- Job: clamps the air cap of a paint spray gun to the head. Slackened a little by hand, it lets the cap be turned.
- Datum: the face of the head's 38 mm flange; distances run forward along the axis.
- Head: male thread M35 x 1 from 2 to 7.3 mm, spigot end at 8 mm.
- Air cap: flange 33.6 mm across, its front face at 11 mm. Ahead of that the cap is 31 mm across up to 13.2 mm.
- Load: air at up to 3.5 bar behind the cap, acting on 33.6 mm.
- Turned by bare or gloved fingers, often wet with paint or thinner.
- 50,000 a year.

Air can push the cap forward with 0.35 MPa x 887 mm², about 310 N. That is little for a 35 mm thread, so grip and wall decide the shape. Fingers need ribs, and at 50,000 a year ribs come free in a die casting. I choose zinc, plated with copper and nickel against thinner and wear.

Twelve ribs, 5 mm wide, stand about 0.9 mm above the ring and run along the pull of the die. The outside is widest 1.7 mm from the rear and tapers both ways from there, so the die parts at that line.

The M35 x 1 thread is cut after casting and ends in a 2 mm relief, so the tool runs out before the lip. The lip is 2 mm thick with a 31.3 mm bore: it passes the cap's 31 mm body and catches its 33.6 mm flange. The rear face stays 0.5 mm off the head's flange, so the ring always tightens on the cap. Thread and lip are the only seal to the outside, and a slight air leak there is accepted.

The model, in FreeCAD:

```python
"""Cap ring. z runs forward from its rear face, which lies 0.5 mm ahead of the head's flange face.

CAP_X and RING_X place the rear faces of cap and ring along the gun, counted rearward; only their difference matters here.
"""

import math

import FreeCAD as App
import Part
from FreeCAD import Vector

M35_D = 35
RELIEF = 2
CAP_X = -36.5
CAP_D = 31
CAP_FLANGE = (33.6, 2)
RING_X, RING_D, RING_LENGTH, RING_RIBS, RING_BAND = -28, 38.4, 12.5, 12, 1.7

Z_AXIS = Vector(0, 0, 1)


def turned(profile):
    """A solid about z inside a profile of (diameter, z)."""
    points = [(0, profile[0][1])] + [(d / 2, z) for d, z in profile] + [(0, profile[-1][1])]
    outline = Part.makePolygon([Vector(x, 0, z) for x, z in points + points[:1]])
    return Part.Face(outline).revolve(Vector(0, 0, 0), Z_AXIS, 360)


def groove(d, root, start, end):
    return [(d, start), (root, start), (root, end), (d, end)]


def edges_at(shape, z):
    """The edges that lie at height z."""
    return [e for e in shape.Edges if all(abs(v.Z - z) < 1e-5 for v in e.Vertexes)]


def rounded_rect(length, width, radius, centre):
    """A wire round a rectangle with rounded corners, parallel to XY."""
    x, y = length / 2 - radius, width / 2 - radius
    corners = [(x, y), (-x, y), (-x, -y), (x, -y)]
    arcs = [
        Part.makeCircle(radius, centre + Vector(cx, cy, 0), Z_AXIS, 90 * i, 90 * (i + 1))
        for i, (cx, cy) in enumerate(corners)
    ]
    edges = []
    for i, arc in enumerate(arcs):
        following = arcs[(i + 1) % 4]
        edges += [arc, Part.makeLine(arc.Vertexes[-1].Point, following.Vertexes[0].Point)]
    return Part.Wire(edges)


RING_LIP = RING_X - CAP_X + CAP_FLANGE[1]
RING_ROOM = [(M35_D, 0), *groove(M35_D, M35_D + 0.2, RING_LIP - RELIEF, RING_LIP)[:3], (CAP_D + 0.3, RING_LIP), (CAP_D + 0.3, RING_LENGTH)]


def ring_shape():
    height = 8.8
    inset = height * math.tan(math.radians(1))
    base = Vector(RING_D / 2 - 0.3, 0, RING_BAND)
    rib = Part.makeLoft(
        [
            rounded_rect(2.4, 5, 0.7, base),
            rounded_rect(2.4 - 2 * inset, 5 - 2 * inset, 0.7 - inset, base + Vector(0, 0, height)),
        ],
        True,
        True,
    )
    rib = rib.makeFillet(0.5, edges_at(rib, RING_BAND + height))

    ring = turned([(RING_D - 0.2, 0), (RING_D, RING_BAND), (RING_D - 0.5, RING_LENGTH)])
    ring = ring.makeFillet(0.5, edges_at(ring, 0))
    ring = ring.makeFillet(2, edges_at(ring, RING_LENGTH))

    ribs = [rib.rotated(Vector(0, 0, 0), Z_AXIS, i * 360 / RING_RIBS) for i in range(RING_RIBS)]
    return ring.multiFuse(ribs).removeSplitter()


result = ring_shape().cut(turned(RING_ROOM)).removeSplitter()
Part.show(result)
```
